This end piece of a liquid ring vacuum pump leads gas and water to and from its port plate.

Millimetres: x forward from the joint face, y toward the outlet, z up from the shaft. Places are (y,z).
- Port plate: Ø183.9, 10 thick, about (0,11), on a 0.5 gasket; M6 screws at (0,80) and (−8,−46).
- Its openings: inlet at negative y, above z −40; outlets at positive y; water (0,0), (0,39); dirt (0,−73).
- Casing: Ø183.9 spigot, 12 long, bears on the plate; rims 1.2 apart; rubber ring, Ø185 to 193, squeezed to 3.1; five M8 bolts on Ø208 about (0,11), one on top.
- Pipes upward: G1½ at x 54, y ±55, z 126.
- Pipes forward: G3/8 water (−33,48), G3/8 air (27,29), G1/4 drain (0,−67).
- Air tube: (27,29), Ø11.9, O-ring at x 58.
- Non-aggressive gas, 110 m³/h, 5 to 80 °C; 4 bar test.
- 3,000 yearly.

Grey iron, sand cast over a core, suits a hollow part at 3,000 a year, and this gas doesn't attack it. Inside are three rooms, for suction, discharge and feed water, between 6 mm walls, or 5 mm round the arm that brings the water in; the port plate closes them all through its gasket. Below the inlet opening the dividing wall turns toward the inlet side, so dirt hole and drain both open into the discharge room.

The recess is 21.3 mm deep: plate 10, gasket 0.5 and spigot 12, less the 1.2 between the rims. A 1.9 mm rebate leaves the rubber ring its 3.1.

Taken as a clamped disc of 85 mm radius, without the inner walls' help, the 6 mm front sees 0.75 × 0.4 × 85² ÷ 6² = 60 MPa at 4 bar; grey iron breaks near 200.

Ducts of 42 mm carry the gas at 22 m/s (0.0306 m³/s ÷ 0.00139 m²). The air tube's Ø12 bore is chamfered to let the O-ring in.

The model, in build123d:

```python
"""Cover. The origin is on the joint face, at the shaft's axis. Here x runs backward, so places forward of the face are negative."""

import math
from build123d import *

RIM_GAP = 1.2                                                     # between casing and cover
GASKET_GAP = 3.1
GASKET_ROOM_D = 197
CAST_FILLET, LEAD_IN = 3, 0.5
EDGE_BREAK = 0.5
PITCH = {4: 0.7, 5: 0.8, 6: 1.0, 8: 1.25, 10: 1.5}
CLEAR = {4: 4.5, 5: 5.5, 6: 6.6, 8: 9, 10: 11}
DRILL_POINT = math.tan(math.radians(20)) / 2                      # of a 140 degree drill, in diameters
G112, G38, G14 = (47.8, 2.309, 45.25), (16.66, 1.337, 15.25), (13.16, 1.337, 11.8)   # ISO 228 pipe threads: major diameter, pitch, core hole
LUG_SEAT_DEEP = 1.5
ECCENTRIC = 11
RIM_R = 101.5
HEAD_ANGLES, HEAD_BOLT_R = (0, 72, 144, 216, 288), 104
HEAD_LUG_R = 116
HEAD_LUG_TIP = 22
HEAD_LUG_ROOT = 32
COVER_LUG_L = 33
CASING_SPIGOT_L = 12                                              # carries the chamber on into the cover; the port plate bears on its end, so no gasket sets the impeller's gap
COVER_L, COVER_FACE_R, COVER_RIM_L, COVER_WAIST_L = 60, 90, 27, 41
PORT_APART, PORT_BACK, PORT_TOP = 110, 54, 126
SOCKET_D, SOCKET_L, SOCKET_CONE, DUCT_D, DUCT_KNEE, DUCT_TIP = 67, 32, 9, 54, 38, 0
FEED_AT, BLEED_AT, DRAIN_AT = (-33, 48), (27, 29), (0, -67)       # y, and height over the shaft
NIPPLE_BOSS_D, NIPPLE_BOSS_L = 27, 84
ARROW_Y, ARROW_Z, ARROW_L = 57, -27, 20
PORT_THREAD_L, NIPPLE_THREAD_L, DUCT_BORE = 22, 12, 42
PORT_BORE_L, NIPPLE_BORE_L, FEED_BORE = 29, 16, 10
DRAIN_SEAT_D, DRAIN_SEAT, DRAIN_THREAD_L = 18, 3, 14
SPOT_FACE_D = 20                                                  # under the bolts' heads
COVER_WALL, ROOM_R, GALLERY_R, GALLERY_W = 6, 85, 16, 18
PLATE_D, PLATE_T, PLATE_GASKET_T = 184, 10, 0.5
PLATE_RECESS = PLATE_T + PLATE_GASKET_T + CASING_SPIGOT_L - RIM_GAP
PLATE_SCREWS = ((0, 80), (-8, -46))
PLATE_TAP_L = 13
TUBE_D = 12
O_RING_LEAD = 1
FORE, AFT, UP, DOWN = (-1, 0, 0), (1, 0, 0), (0, 0, 1), (0, 0, -1)


def polar(angle, r, side=0):
    """y and z of a place r from the axis, and side across that radius."""
    a = math.radians(angle)
    return -r * math.sin(a) + side * math.cos(a), r * math.cos(a) + side * math.sin(a)


def head_polar(angle, r, side=0):
    """The same about the casing's centre."""
    y, z = polar(angle, r, side)
    return y, z + ECCENTRIC


def across(x):
    """The plane square to the shaft at x."""
    return Plane.YZ.offset(x)


def outline(points, plane=Plane.XY):
    """A face through corners (u, v) or (u, v, radius)."""
    if sum(a[0] * b[1] - a[1] * b[0] for a, b in zip(points, [*points[1:], points[0]])) < 0:
        points = points[::-1]
    with BuildSketch(plane) as face:
        Polygon(*[p[:2] for p in points], align=None)
        for p in points:
            if len(p) > 2:
                fillet(face.vertices().sort_by_distance((*p[:2], 0))[0], p[2])
    return face.sketch


def rounded(plane, length, width, radius, at=(0, 0)):
    with BuildSketch(plane) as face:
        with Locations(at):
            RectangleRounded(length, width, radius)
    return face.sketch


def disc(plane, d, at=(0, 0)):
    with BuildSketch(plane) as face:
        with Locations(at):
            Circle(d / 2)
    return face.sketch


def turn_x(points, at=(0, 0), mode=Mode.ADD):
    """Revolves corners (x, r) about the line along x through y, z."""
    revolve(outline(points, Plane((0, *at), x_dir=AFT, z_dir=UP)), Axis((0, *at), AFT), mode=mode)


def turn_z(points, at=(0, 0), mode=Mode.ADD):
    """Revolves corners (r, z) about the upright line through x, y."""
    revolve(outline(points, Plane((*at, 0), x_dir=AFT, z_dir=(0, -1, 0))), Axis((*at, 0), UP), mode=mode)


def bore(at, along, d, depth, point=False):
    """A hole from a face, flat-bottomed or ending in the drill's point."""
    mouth = Plane(at, z_dir=along)
    section = outline([(0, 0), (d / 2, 0), (d / 2, depth), (0, depth + DRILL_POINT * d * point)], Plane(at, x_dir=mouth.x_dir, z_dir=-mouth.y_dir))
    revolve(section, Axis(at, along), mode=Mode.SUBTRACT)


def tap_drill(d):
    return round(d - PITCH[d], 1)


def tap(at, along, d, depth):
    """A blind metric thread, drilled three pitches deeper."""
    bore(at, along, d, depth)
    bore(at, along, tap_drill(d), depth + 3 * PITCH[d], point=True)


def seat(d, mouth, floor, lead=LEAD_IN):
    """Corners (x, r) of a bored seat, from its chamfered mouth to its floor."""
    return [(mouth, d / 2 + LEAD_IN), (mouth + math.copysign(lead, floor - mouth), d / 2), (floor, d / 2)]


def to_axis(profile):
    return [(profile[0][0], 0), *profile, (profile[-1][0], 0)]


def sharp(sketch):
    """The corners at which a sketch's edges don't run on smoothly."""
    ends = [(edge @ t, edge % t) for edge in sketch.edges() for t in (0, 1)]

    def kinked(vertex):
        one, other = [way for at, way in ends if (at - Vector(vertex)).length < 0.001]
        return one.cross(other).length > 0.01

    return sketch.vertices().filter_by(kinked)


def rims(part, axis, *places):
    """The outer edges of the faces that lie square to an axis at these places."""
    faces = part.faces().filter_by(axis)
    return ShapeList(edge for at in places for face in faces.filter_by_position(axis, at - 0.01, at + 0.01) for edge in face.outer_wire().edges())


def lug(plane, angle, root_r, root, tip_r, tip, place=polar, radius=2.5):
    """The tapered section of a bolt lug."""
    return outline([place(angle, root_r, -root / 2), place(angle, root_r, root / 2),
                    (*place(angle, tip_r, tip / 2), radius), (*place(angle, tip_r, -tip / 2), radius)], plane)


def head_lugs(plane):
    """The five lugs on the rims of casing and cover."""
    return Sketch() + [lug(plane, angle, COVER_FACE_R - 2, HEAD_LUG_ROOT, HEAD_LUG_R, HEAD_LUG_TIP, head_polar, 3) for angle in HEAD_ANGLES]


def cast_lugs(length, draft):
    """The lugs from the rim to their rounded ends."""
    with BuildPart() as lugs:
        extrude(head_lugs(across(0)), length, taper=draft)
        fillet(lugs.edges().group_by(Axis.X)[-(length > 0)], 2)
    return lugs.part


HEAD_BOLTS = [head_polar(angle, HEAD_BOLT_R) for angle in HEAD_ANGLES]


def gallery_section(plane, wall=0):
    """The water gallery in the middle of the cover; with wall, its outside."""
    with BuildSketch(plane) as gallery:
        Circle(GALLERY_R + wall)
        with Locations((0, FEED_AT[1] / 2)):
            SlotCenterToCenter(FEED_AT[1], GALLERY_W + 2 * wall, rotation=90)
        fillet(gallery.vertices().filter_by_position(Axis.Y, 1, FEED_AT[1] / 2), 12 - wall)
    return gallery.sketch


def chamber_sections(plane):
    """Suction and discharge chamber, either side of the wall that carries the gallery and the bosses of the port plate's screws."""
    half, (y, z), far = COVER_WALL / 2, PLATE_SCREWS[1], 2 * RIM_R
    walls = outline([(half, far), (-half, far), (-half, -GALLERY_R), (y - half, z + half), (-far, z + half), (-far, z - half), (y + half, z - half), (half, -GALLERY_R)])
    gallery = gallery_section(Plane.XY, COVER_WALL)
    with BuildSketch(plane) as chambers:
        with Locations((0, ECCENTRIC)):
            Circle(ROOM_R)
        add([walls, gallery], mode=Mode.SUBTRACT)
        with Locations(*PLATE_SCREWS):
            Circle(8, mode=Mode.SUBTRACT)
        fillet(sharp(chambers.sketch_local), 4.5)
    return chambers.sketch


def duct_section(y, d, tip):
    """Half the section of an upright duct that closes downward in a long round."""
    with BuildSketch(Plane((-PORT_BACK, y, 0), x_dir=AFT, z_dir=(0, -1, 0))) as section:
        with BuildLine():
            Polyline((d / 2, DUCT_KNEE), (d / 2, PORT_TOP), (0, PORT_TOP), (0, tip))
            Bezier((0, tip), (d / 2, tip), (d / 2, DUCT_KNEE), weights=[1, math.sqrt(0.5), 1])
        make_face()
    return section.sketch


PORTS = (-PORT_APART / 2, PORT_APART / 2)
COVER_FLOOR = COVER_WALL - COVER_L
FEED_END, BLEED_END, DRAIN_END = COVER_FLOOR + 4, COVER_FLOOR + 8, COVER_FLOOR + 5   # where the three small ports open inside


def cover_rooms():
    """Suction and discharge chambers with their ducts, and the gallery with its arm to the feed."""
    face = -NIPPLE_BOSS_L
    arm, arm_l = ((FEED_AT[0] + 1) / 2, FEED_AT[1]), -FEED_AT[0] + GALLERY_W - 3
    with BuildPart() as gallery:
        extrude(gallery_section(across(0)), COVER_FLOOR, taper=1)
        fillet(gallery.edges().group_by(Axis.X)[0], CAST_FILLET)
    with BuildPart() as feed:
        extrude(rounded(across(COVER_FLOOR + 1), arm_l, GALLERY_W - 4, 6, arm), 11)
        fillet(feed.faces().filter_by(Axis.X).edges(), CAST_FILLET)
    with BuildPart() as rooms:
        extrude(chamber_sections(across(0)), COVER_FLOOR, taper=1.2)
        fillet(rooms.edges().group_by(Axis.X)[0], CAST_FILLET)
        turn_x(to_axis([(COVER_FLOOR - 1, 13), (DRAIN_END, 11, 2)]), DRAIN_AT, Mode.SUBTRACT)
        for y in PORTS:
            revolve(duct_section(y, DUCT_BORE, DUCT_TIP + COVER_WALL), Axis((-PORT_BACK, y, 0), UP))
        extrude(rounded(across(face), arm_l + 10, GALLERY_W + 6, 11, arm), COVER_FLOOR + 17 - face, mode=Mode.SUBTRACT)
        fillet(rooms.edges(Select.NEW), 2)
        extrude(disc(across(face), NIPPLE_BOSS_D, FEED_AT), COVER_FLOOR - 2 - face, mode=Mode.SUBTRACT)
        extrude(rounded(across(face), 2 * NIPPLE_BOSS_D - 12, NIPPLE_BOSS_D + 1, 13, (BLEED_AT[0] - 7, BLEED_AT[1])), BLEED_END - face, mode=Mode.SUBTRACT)
        add([gallery.part, feed.part])
    return rooms.part


def cover_body():
    """The outside as it is cast."""
    with BuildPart() as cover:
        turn_x(to_axis([(0, RIM_R), (-COVER_RIM_L, RIM_R - 1, 12), (-COVER_WAIST_L, COVER_FACE_R + 1, 12), (-COVER_L, COVER_FACE_R, 3)]), (0, ECCENTRIC))
        # Ducts, bosses for water feed and air bleed, lugs and sockets, all blended into the body
        for y in PORTS:
            revolve(duct_section(y, DUCT_D, DUCT_TIP), Axis((-PORT_BACK, y, 0), UP))
            fillet(cover.edges(Select.NEW), 5)
        for at in (FEED_AT, BLEED_AT):
            turn_x(to_axis([(COVER_FLOOR, NIPPLE_BOSS_D / 2 + 1), (-NIPPLE_BOSS_L, NIPPLE_BOSS_D / 2)]), at)
            fillet(cover.edges(Select.NEW), 2)
        add(cast_lugs(-COVER_LUG_L - LUG_SEAT_DEEP, 1.2))
        fillet(cover.edges(Select.NEW), CAST_FILLET)
        low = PORT_TOP - SOCKET_L
        for y in PORTS:
            turn_z([(0, PORT_TOP), (SOCKET_D / 2, PORT_TOP), (SOCKET_D / 2, low, 3), (DUCT_D / 2 - 1, low - SOCKET_CONE), (0, low - SOCKET_CONE)], (-PORT_BACK, y))
            fillet(cover.edges(Select.NEW), 3)
        # Raised arrows: in on the inlet side, out on the other
        for s in (-1, 1):
            arrow = [(-1.5, -0.5), (1.5, -0.5), (1.5, 0.1), (4, 0.1), (0, 0.5), (-4, 0.1), (-1.5, 0.1)]
            extrude(outline([(s * ARROW_Y + u, ARROW_Z + s * v * ARROW_L) for u, v in arrow], across(-COVER_L)), -1.5)
    return cover.part


GASKET_FLOOR = RIM_GAP - GASKET_GAP
COVER_RECESS = [(0, GASKET_ROOM_D / 2), (GASKET_FLOOR, GASKET_ROOM_D / 2), *seat(PLATE_D, GASKET_FLOOR, -PLATE_RECESS)]   # for gasket, spigot and port plate

face = -NIPPLE_BOSS_L
with BuildPart() as cover:
    add(cover_body())
    chamfer(rims(cover, Axis.X, 0, face) + rims(cover, Axis.Z, PORT_TOP), EDGE_BREAK)
    add(cover_rooms(), mode=Mode.SUBTRACT)
    turn_x(to_axis(COVER_RECESS), (0, ECCENTRIC), Mode.SUBTRACT)
    # ISO 228: G1 1/2 gas ports, G3/8 feed and bleed, G1/4 drain
    for y in PORTS:
        r, end = G112[0] / 2, PORT_TOP - PORT_THREAD_L
        turn_z([(0, PORT_TOP), (r + 1, PORT_TOP), (r, PORT_TOP - 1), (r, end), (0, end)], (-PORT_BACK, y), Mode.SUBTRACT)
        bore((-PORT_BACK, y, PORT_TOP), DOWN, G112[2], PORT_BORE_L)
    for at in (FEED_AT, BLEED_AT):
        turn_x(to_axis(seat(G38[0], face, face + NIPPLE_THREAD_L)), at, Mode.SUBTRACT)
        bore((face, *at), AFT, G38[2], NIPPLE_BORE_L, point=True)
    bore((face, *FEED_AT), AFT, FEED_BORE, FEED_END - face)
    turn_x(to_axis([(face, TUBE_D / 2), (BLEED_END - O_RING_LEAD, TUBE_D / 2), (BLEED_END, TUBE_D / 2 + O_RING_LEAD)]), BLEED_AT, Mode.SUBTRACT)
    bore((-COVER_L, *DRAIN_AT), AFT, G14[0], DRAIN_THREAD_L)
    turn_x(to_axis(seat(DRAIN_SEAT_D, -COVER_L, DRAIN_SEAT - COVER_L)), DRAIN_AT, Mode.SUBTRACT)
    for at in HEAD_BOLTS:
        bore((0, *at), FORE, CLEAR[8], COVER_LUG_L)
        bore((-COVER_LUG_L, *at), FORE, SPOT_FACE_D, 12)
    for at in PLATE_SCREWS:
        tap((-PLATE_RECESS, *at), FORE, 6, PLATE_TAP_L)

result = cover.part
```
